- Sits on an air-cooled flat-four aero engine and parts the cold air above the cylinders from the warm air below and behind.
- Datum: midway between two mounting pads with M6 threads, 128 to each side; x aft, z up from the pads.
- The left cylinder heads fill x 40 to 304 and the right ones x 76 to 340, out to 272 on each side, and 60 above and below the pads; their corners are rounded 14. The crankcase between them is 210 wide and rises to z 105. Ahead of it a reducer, with its axis at z 35, widens from radius 48 at x −155 to 90 at x −25.
- A cooler's front face stands at x 355, from z 122 to 220 and 185 to each side, with M6 threads at z 171, 174 to each side. Air must reach it.
- A fire roof lies at z 230. The cowling's half width grows from about 232 at x −75 to about 348 at the cooler.
- The engine shakes on rubber mounts; the cowling doesn't.
- Two per aircraft, 48 a year.

The air has two ways out of the cold side, down between the cylinders and aft through the cooler, so the baffle needs a level deck and an upright wall. I make both from one 1.21 mm sheet of 5052-H32, cut by laser and bent once. The alloy takes the tight 2 mm bend, and one piece leaves no joint to rattle.

The deck is two side strips, cut to pass the heads 3 mm outside them. The heads are staggered by 36 mm, so each strip has its own cut, from x 37 to 307 on the left and from x 73 to 343 on the right. One cut for both sides, from x 37 to 343, would leave gaps of 39 mm open behind the left heads and ahead of the right ones, each about 166 mm long, and cold air would slip past the cylinders there. Each cut's front outer corner is slanted by 9 mm, which clears the rounded heads by 3.7 mm; a slant of 14 mm would clear them by only 0.14 mm. The wall rises behind the cylinders to 6 mm under the fire roof. An arch in it, 218 mm wide and 109 mm high, clears the crankcase by 4 mm, and the sheet above the arch joins the two strips.

A 320 × 78 mm window feeds the cooler; the sheet overlaps the cooler's face all round. The outer edges keep 4 to 6 mm from cowling and nacelle, so that the shaking engine doesn't rub. Some air leaks there, which I accept. Four 6.6 mm holes match the engine's threads.

CAD program (FreeCAD, mm):

```python
"""Air baffle. Screwed to the engine, it parts the cold air above the cylinders from the warm air below and behind.

The datum midway between the mounting pads lies at x 3755, y 0, z 1240 here.
"""

import math
import FreeCAD as App
import Part
from FreeCAD import Vector

LEFT, RIGHT = -1, 1
SIDES = (LEFT, RIGHT)
UPPER, LOWER = 1, -1
SKIN = 1.21
HEAVY_SKIN = 1.52
BOOM = (
    (3545, 0, 1275, 1275, 1275, 2.0, 2.0, 1), (3580, 138, 1140, 1412, 1275, 2.0, 2.0, 1), (3680, 232, 1092, 1472, 1272, 2.2, 2.2, 1),
    (3790, 295, 1052, 1518, 1268, 2.4, 2.4, 1), (3900, 328, 1020, 1549, 1262, 2.6, 2.6, 1), (4125, 348, 968, 1572, 1255, 2.9, 3.0, 1),
    (4420, 345, 939, 1572, 1250, 3.0, 3.5, 1), (4720, 330, 933, 1570, 1245, 3.0, 4.0, 1), (5060, 305, 933, 1548, 1230, 3.0, 4.0, 1),
    (5260, 290, 933, 1505, 1215, 3.0, 4.0, 1), (5480, 275, 933, 1478, 1205, 3.0, 4.0, 1), (5960, 245, 934, 1480, 1205, 2.8, 3.8, 1),
    (6400, 215, 980, 1492, 1236, 2.6, 3.0, 1), (7085, 178, 1073, 1517, 1295, 2.4, 2.5, 1), (7680, 152, 1167, 1541, 1354, 2.3, 2.3, 1),
    (8390, 124, 1274, 1570, 1422, 2.2, 2.2, 1), (8860, 106, 1345, 1590, 1468, 2.2, 2.2, 1), (9250, 78, 1385, 1618, 1502, 2.2, 2.2, 1),
    (9545, 40, 1411, 1636, 1524, 2.2, 2.2, 1), (9900, 5, 1430, 1650, 1540, 2.2, 2.2, 1))
MOUNT_Z = 1240
FIRE_ROOF_Z = 1470
BAFFLE_X, BAFFLE_NOSE_X, BAFFLE_GAP, COOLER = 4110, 3625, 4, (-160, 160, 1372, 1450)


def spread(a, b, count):
    """count even steps from a to b, with both ends."""
    return [a + (b - a) * k / count for k in range(count + 1)]


def slopes(rows):
    rates = [[(v - u) / (b[0] - a[0]) for u, v in zip(a[1:], b[1:])] for a, b in zip(rows, rows[1:])]
    return [rates[0], *([2 * p * q / (p + q) if p * q > 0 else 0 for p, q in zip(a, b)] for a, b in zip(rates, rates[1:])), rates[-1]]


def faired(rows, key):
    """The row at key, on smooth curves that never overshoot the given rows."""
    k = min(max(sum(r[0] <= key for r in rows) - 1, 0), len(rows) - 2)
    h = rows[k + 1][0] - rows[k][0]
    t = (key - rows[k][0]) / h
    return [(1 + 2 * t) * (1 - t) ** 2 * a + t * (1 - t) ** 2 * h * p + t * t * (3 - 2 * t) * b + t * t * (t - 1) * h * q
            for a, b, p, q in zip(rows[k][1:], rows[k + 1][1:], *slopes(rows)[k:k + 2])]


def turn_at(body, x):
    """x as an angle, which closes both ends of a body round."""
    return math.acos(max(-1, min(1, 1 - 2 * (x - body[0][0]) / (body[-1][0] - body[0][0]))))


def control_rows(body, spans=40):
    """A body's rows at even steps of turn_at, as the control points of a fair curve."""
    rows = tuple((turn_at(body, r[0]), *r[1:]) for r in body)
    even = [faired(rows, t) for t in spread(0, math.pi, spans)]
    inner = [[(8 * b - a - c) / 6 for a, b, c in zip(*even[k - 1:k + 2])] for k in range(1, spans)]
    return [[2 * a - b for a, b in zip(even[0], inner[0])], even[0], *inner, even[-1], [2 * a - b for a, b in zip(even[-1], inner[-1])]]


def station(body, x):
    rows = control_rows(body)
    t = turn_at(body, x) / math.pi * (len(rows) - 3)
    k = min(int(t), len(rows) - 4)
    t -= k
    return [((1 - t) ** 3 * a + (3 * t ** 3 - 6 * t * t + 4) * b + (3 * t + 3 * t * t - 3 * t ** 3 + 1) * c + t ** 3 * d) / 6 for a, b, c, d in zip(*rows[k:k + 4])]


def on_curve(corners, t):
    return tuple((1 - t) ** 3 * a + 3 * t * (1 - t) ** 2 * b + 3 * t * t * (1 - t) * c + t ** 3 * d for a, b, c, d in zip(*corners))


def heading(corners, t):
    direction = Vector(*[(1 - t) ** 2 * (b - a) + 2 * t * (1 - t) * (c - b) + t * t * (d - c) for a, b, c, d in zip(*corners)])
    direction.normalize()
    return direction


def curve_through(corners, start, middle, end):
    """A cubic that begins and ends in the same directions as the given one, through three new points."""
    a, b = heading(corners, 0), heading(corners, 1)
    rest, across_both = (middle - (start + end) * 0.5) * (8 / 3), a.cross(b)
    first, last = [rest.cross(w).dot(across_both) / across_both.dot(across_both) for w in (b, a)]
    return [(p.x, p.y, p.z) for p in (start, start + a * first, end - b * last, end)]


def where(corners, axis, value):
    """The place on a cubic at which one coordinate has the value."""
    low, high, rising = 0, 1, corners[3][axis] > corners[0][axis]
    for _ in range(32):
        t = (low + high) / 2
        low, high = (t, high) if (on_curve(corners, t)[axis] < value) == rising else (low, t)
    return t


def quarter(body, x, way):
    """The right upper or lower quarter of a section as a cubic, from the widest line to the centre plane."""
    half, keel, crown, mid, above, below, chine = station(body, x)
    end, full = (crown, above) if way > 0 else (keel, below)
    pull = (0.5 ** (1 / full) - 0.5) * 8 / 3
    return (x, half, mid), (x, half, mid + (end - mid) * pull * chine), (x, half * pull, end), (x, 0, end)


def normal(body, x, way, t):
    lengthwise = Vector(*on_curve(quarter(body, x + 0.2, way), t)) - Vector(*on_curve(quarter(body, x - 0.2, way), t))
    across = heading(quarter(body, x, way), t).cross(lengthwise)
    across.normalize()
    return across * way


def grown(body, x, way, out):
    """That quarter, out outside the body."""
    corners = quarter(body, x, way)
    points = []
    for t in (0, 0.5, 1):
        n = normal(body, x, way, t)
        points.append(Vector(*on_curve(corners, t)) + Vector(0, n.y, n.z) * (out / (n.y ** 2 + n.z ** 2)))
    return curve_through(corners, *points)


def half_width(body, x, z, out=0.0):
    corners = grown(body, x, UPPER if z > station(body, x)[3] else LOWER, out)
    return on_curve(corners, where(corners, 2, z))[1]


def outline(*runs):
    """A flat face. Each run is a corner, or a list of points on a smooth curve."""
    runs = [run if isinstance(run, list) else [run] for run in runs]
    edges = []
    for run, following in zip(runs, runs[1:] + runs[:1]):
        if len(run) > 1:
            curve = Part.BSplineCurve()
            curve.interpolate(run)
            edges.append(curve.toShape())
        edges.append(Part.makeLine(run[-1], following[0]))
    return Part.Face(Part.Wire(edges))


# The sheet lies at MOUNT_Z, and its rear edge is folded up into a lip with its outer face at BAFFLE_X
BEND_RADIUS = 2
foot_x, foot_z = BAFFLE_X - BEND_RADIUS - SKIN, MOUNT_Z + BEND_RADIUS + SKIN  # where the bend begins and ends

DECK_SCREWS = [(3755, side * 128) for side in SIDES]
COOLER_SCREWS = [(side * 174, 1411) for side in SIDES]
CUTS_X = {LEFT: (3792, 4062), RIGHT: (3828, 4098)}  # 3 outside the cylinder heads, which are staggered
ENGINE_PLAN = {side: ((x1, 109), (x1, 275), (x0 + 9, 275), (x0, 266), (x0, 109), (3721, 109), (3721, 94), (BAFFLE_NOSE_X, 62)) for side, (x0, x1) in CUTS_X.items()}  # what the baffle leaves free

inset, notch = -HEAVY_SKIN - BAFFLE_GAP, ENGINE_PLAN[LEFT][0][1]
half = half_width(BOOM, foot_x, foot_z, inset)
edge = [(x, half_width(BOOM, x, MOUNT_Z, inset)) for x in spread(BAFFLE_NOSE_X, foot_x, 14)[:-1]] + [(foot_x, half)]
flank = [(half, foot_z)] + [(half_width(BOOM, foot_x, z, inset), z) for z in spread(foot_z, FIRE_ROOF_Z - 6, 8)[1:]]

sheets = []
for side in SIDES:
    deck = outline([Vector(x, side * y, MOUNT_Z) for x, y in edge],
                   *[Vector(x, side * y, MOUNT_Z) for x, y in ((foot_x, notch), *ENGINE_PLAN[side])])
    sheets.append(deck.extrude(Vector(0, 0, SKIN)))

for y0, y1 in ((-half, -notch), (notch, half)):
    strip = Part.Face(Part.makePolygon([
        Vector(foot_x, y0, MOUNT_Z), Vector(foot_x, y0, MOUNT_Z + SKIN),
        Vector(foot_x, y1, MOUNT_Z + SKIN), Vector(foot_x, y1, MOUNT_Z),
        Vector(foot_x, y0, MOUNT_Z)]))
    sheets.append(strip.revolve(Vector(foot_x, 0, foot_z), Vector(0, -1, 0), 90))

arch = [(-notch, foot_z), (-notch, 1349), (notch, 1349), (notch, foot_z)]
lip = outline([Vector(BAFFLE_X, y, z) for y, z in flank],
              [Vector(BAFFLE_X, -y, z) for y, z in flank[::-1]],
              *[Vector(BAFFLE_X, y, z) for y, z in arch])
sheets.append(lip.extrude(Vector(-SKIN, 0, 0)))

baffle = sheets[0].multiFuse(sheets[1:]).removeSplitter()

y0, y1, z0, z1 = COOLER
window = Part.makeBox(3 * SKIN, y1 - y0, z1 - z0, Vector(BAFFLE_X - 2 * SKIN, y0, z0))
window = window.makeFillet(8, [e for e in window.Edges if e.BoundBox.XLength > SKIN])
holes = [Part.makeCylinder(6.6 / 2, 3 * SKIN, Vector(x, y, MOUNT_Z - SKIN)) for x, y in DECK_SCREWS]
holes += [Part.makeCylinder(6.6 / 2, 3 * SKIN, Vector(BAFFLE_X - 2 * SKIN, y, z), Vector(1, 0, 0)) for y, z in COOLER_SCREWS]

result = baffle.cut([window] + holes)
Part.show(result)
```
